Inside a robot's wrist, a small gear shaft runs along the bending axis. Its housing also serves as the journal on which that side of the wrist turns in the fork. Design the housing. Datum: the wrist body's machined face, positive outward.

- Wrist body: 57 mm bore, four M4 on a 66 mm circle. A 1 mm shim on the face sets the gears.
- Fork's ball bearing: 75 × 95 × 10 mm, from 8 to 18.
- Shaft bearings: 15 × 28 × 7 mm, at −10 to −3 and 11 to 18. A ground spacer, 1.5 mm thick, lies behind the inner one. A plate at 18 presses on the outer one's outer ring and closes the pair.
- Shaft seal: 18 × 30 × 7 mm, from −20 to −13, facing the gears' grease.

Grease must not creep out round the outside either. The fork's bearing carries about 1 kN; the shaft runs at 5,000 rpm. We need 500 a year.

Two sets of bearings share one axis here, one inside the other, so all seats belong in a single stiff piece. It is turned from C45 in two chuckings, then drilled.

Outside, a 57 mm pilot enters the wrist body by 20 mm. An 80 mm flange bears on the shim and is 7 mm thick, which puts its outer face exactly at 8, as the shoulder for the fork's bearing. The last 10 mm are 75 mm in diameter and form that bearing's seat.

Inside, one 28 mm bore takes both shaft bearings in line. It ends in a shoulder at −11.5, which leaves room for the 1.5 mm spacer. Behind the shoulder the bore opens to 30 mm for the seal.

A groove 3.3 mm wide and 2 mm deep in the pilot takes an O-ring against creeping grease. The four screws pass lengthwise through the wall between the two bearings, so they clamp plate, housing and shim at once.

CAD program (build123d, mm):

```python
"""Cross cartridge. z runs outward from the wrist centre; the brief's datum, the wrist body's face, lies at z = 52."""

import math
from typing import NamedTuple
from build123d import *

def ring(circle, count, first=0.0, about=(0, 0)):
    """Points evenly spaced on a bolt circle."""
    turns = [math.radians(first + 360 * k / count) for k in range(count)]
    return tuple((about[0] + circle / 2 * math.cos(t), about[1] + circle / 2 * math.sin(t)) for t in turns)


CENTRE = ((0, 0),)
FIT = 0.04
LEAD_IN = 0.5
GLAND_DEEP = 2
GLAND_WIDE = 3.3
PITCH = {3: 0.5, 4: 0.7, 5: 0.8, 6: 1, 8: 1.25, 10: 1.5, 12: 1.75, 16: 1.5}      # M16 is a fine thread
CLEAR = {3: 3.4, 4: 4.5, 5: 5.5, 6: 6.6, 8: 9, 10: 11, 12: 13.5}


class Cartridge(NamedTuple):
    """The housing of a bevel shaft: the diameters of its pilot, shoulder and outer end, and its screws."""
    pilot: float
    d: float
    end: float
    screws: tuple

    @property
    def ring(self):
        return self.pilot - 2 * GLAND_DEEP


BAY_FLOOR = 70
BODY_HALF = 52
BEVEL_BEARING, SUPPORT_BEARING = (15, 28, 7), (75, 95, 10)     # 6902 and 6815
SHIM_T, CARTRIDGE_IN = 1, 32
CROSS_CARTRIDGE = Cartridge(57, 80, SUPPORT_BEARING[0], ring(66, 4, 45))
BEVEL_SEAL = (18, 30, 7)
CARTRIDGE_GROOVE = 44


def plane(side, level=0.0):
    """The sketch plane at that coordinate, square to the axis of side. Its axes are (x, y), (x, z) or (y, z)."""
    return {"Z": Plane.XY.offset(level), "Y": Plane.XZ.offset(-level), "X": Plane.YZ.offset(level)}[side[1]]


def way(side):
    return Vector(*[float(side[0] + "1") * (axis == side[1]) for axis in "XYZ"])


def spot(side, level, point):
    return plane(side, level).from_local_coords(tuple(point))


def outline(points, side="+Z", level=0.0):
    """A closed sketch through corners (u, v) or (u, v, radius)."""
    corners = []
    for before, here, after in zip(points[-1:] + points[:-1], points, points[1:] + points[:1]):
        p = Vector(*here[:2])
        a, b = (Vector(*before[:2]) - p).normalized(), (Vector(*after[:2]) - p).normalized()
        radius, half = here[2] if len(here) > 2 else 0, math.radians(a.get_angle(b)) / 2
        run = radius / math.tan(half)
        corners.append((p + a * run, p + (a + b).normalized() * (radius / math.sin(half) - radius), p + b * run) if radius else (p, p, p))
    edges = []
    for (start, middle, end), following in zip(corners, corners[1:] + corners[:1]):
        if (end - start).length > 1e-6:
            edges.append(Edge.make_three_point_arc(start, middle, end))
        if (following[0] - end).length > 1e-6:
            edges.append(Edge.make_line(end, following[0]))
    return plane(side, level) * Face(Wire(edges))


def box(u0, u1, v0, v1, radius=0):
    return [(u0, v0, radius), (u1, v0, radius), (u1, v1, radius), (u0, v1, radius)]


def oblong(width, height, radius=0, at=(0, 0)):
    return box(at[0] - width / 2, at[0] + width / 2, at[1] - height / 2, at[1] + height / 2, radius)


def prism(points, side, start, end, draft=0.0):
    """An outline extruded from one coordinate to another; it narrows by draft on its way."""
    face, run = outline(points, side, start), way("+" + side[1]) * (end - start)
    if not draft:
        return Solid.extrude(face, run)
    return Solid.extrude_taper(face if face.normal_at().dot(run) > 0 else -face, run, draft)


def spun(points, side="+Z", at=(0, 0)):
    """A section of (radius, coordinate) corners revolved about that axis."""
    solid = Solid.revolve(outline(points, "+Y"), 360, Axis.Z)
    return Plane(spot(side, 0, at), x_dir=(0, 1, 0) if side[1] == "X" else (1, 0, 0), z_dir=way("+" + side[1])) * solid


def stepped(start, *steps, edge=LEAD_IN, bore=False):
    """The (radius, z) line of a shaft or bore from steps (diameter, end); its outside corners are chamfered."""
    line, sign, free = [], -1 if bore else 1, 1e6 if bore else 0
    for k, (d, end) in enumerate(steps):
        before, after = steps[k - 1][0] if k else free, steps[k + 1][0] if k + 1 < len(steps) else free
        r = d / 2
        line += [(r - sign * edge, start), (r, start + edge)] if edge and sign * (d - before) > 3 * edge else [(r, start)]
        line += [(r, end - edge), (r - sign * edge, end)] if edge and sign * (d - after) > 3 * edge else [(r, end)]
        start = end
    return line


class Turned(NamedTuple):
    """The outside and the bore of a round piece, both as (radius, z) with z rising."""
    outside: list
    bore: list = []

    def section(self):
        return outline(self.outside + (self.bore[::-1] or [(0, self.outside[-1][1]), (0, self.outside[0][1])]), "+Y")


class Cut(NamedTuple):
    """A machined feature, entered from side at level. kind: face and slot (size: width, height, radius),
    seat, fit (a finished seat with a lead-in), lead-in, drill, ream, tap, sink (size: diameter). turn: degrees about z, for a hole that lies aslant; point: the drill's angle."""
    name: str
    kind: str
    side: str
    level: float
    depth: float
    size: object
    points: tuple = CENTRE
    turn: float = 0
    point: float = 140

    def tools(self):
        if self.kind in ("face", "slot"):
            floor = self.level - self.depth * sum(way(self.side))
            return [prism(oblong(*self.size, at=p), self.side, self.level, floor) for p in self.points]
        r, deep = self.size / 2, -self.depth
        tip = 1 / math.tan(math.radians(self.point / 2))
        if self.kind == "tap":
            core, drilled = r - PITCH[self.size] / 2, deep - 3 * PITCH[self.size]
            line = [(r, 0), (r, deep), (core, deep), (core, drilled), (0, drilled - core * tip)]
        elif self.kind == "ream":
            line = [(r, 0), (r, deep), (r - 0.1, deep), (r - 0.1, deep - 1), (0, deep - 1 - (r - 0.1) * tip)]
        else:
            line = {"seat": [(r, 0), (r, deep), (0, deep)], "drill": [(r, 0), (r, deep), (0, deep - r * tip)], "sink": [(r, 0), (0, -r)],
                    "fit": [(r + LEAD_IN, 0), (r, -LEAD_IN), (r, deep), (0, deep)], "lead-in": [(r + LEAD_IN, 0), (r - LEAD_IN, -2 * LEAD_IN), (0, -2 * LEAD_IN)]}[self.kind]
        tool = spun([(0, 0)] + line)
        return [place * tool for place in self.places()]

    def places(self):
        return [Rot(0, 0, self.turn) * Plane(spot(self.side, self.level, p), z_dir=way(self.side)).location for p in self.points]


def machine(cuts):
    """Takes the machined features out of the piece that is being built."""
    add([tool for cut in cuts for tool in cut.tools()], mode=Mode.SUBTRACT)


def turn(profile, cuts=()):
    """Revolves the section in the piece that is being built, and machines it."""
    revolve(profile.section(), Axis.Z)
    if cuts:
        machine(cuts)


CARTRIDGE_SEAT = BODY_HALF + SHIM_T
BEARING_IN = CARTRIDGE_IN + BEVEL_SEAL[2] + 3
BEARING_SHOULDER = BEARING_IN - 1.5


def cartridge_profile(size):
    return Turned(stepped(CARTRIDGE_IN, (size.pilot - FIT, CARTRIDGE_SEAT), (size.d, BAY_FLOOR - SUPPORT_BEARING[2]), (size.end, BAY_FLOOR)),
                  stepped(CARTRIDGE_IN, (BEVEL_SEAL[1], CARTRIDGE_IN + BEVEL_SEAL[2]), (24, BEARING_SHOULDER), (BEVEL_BEARING[1], BAY_FLOOR), bore=True))


def cartridge_cuts(size):
    return [Cut("Screws", "drill", "+Z", BAY_FLOOR, BAY_FLOOR - CARTRIDGE_SEAT + 1, CLEAR[4], size.screws)]


size = CROSS_CARTRIDGE

with BuildPart() as cartridge:
    turn(cartridge_profile(size), cartridge_cuts(size))
    add(spun(box(size.ring / 2, size.pilot, CARTRIDGE_GROOVE, CARTRIDGE_GROOVE + GLAND_WIDE)), mode=Mode.SUBTRACT)

result = cartridge.part
```
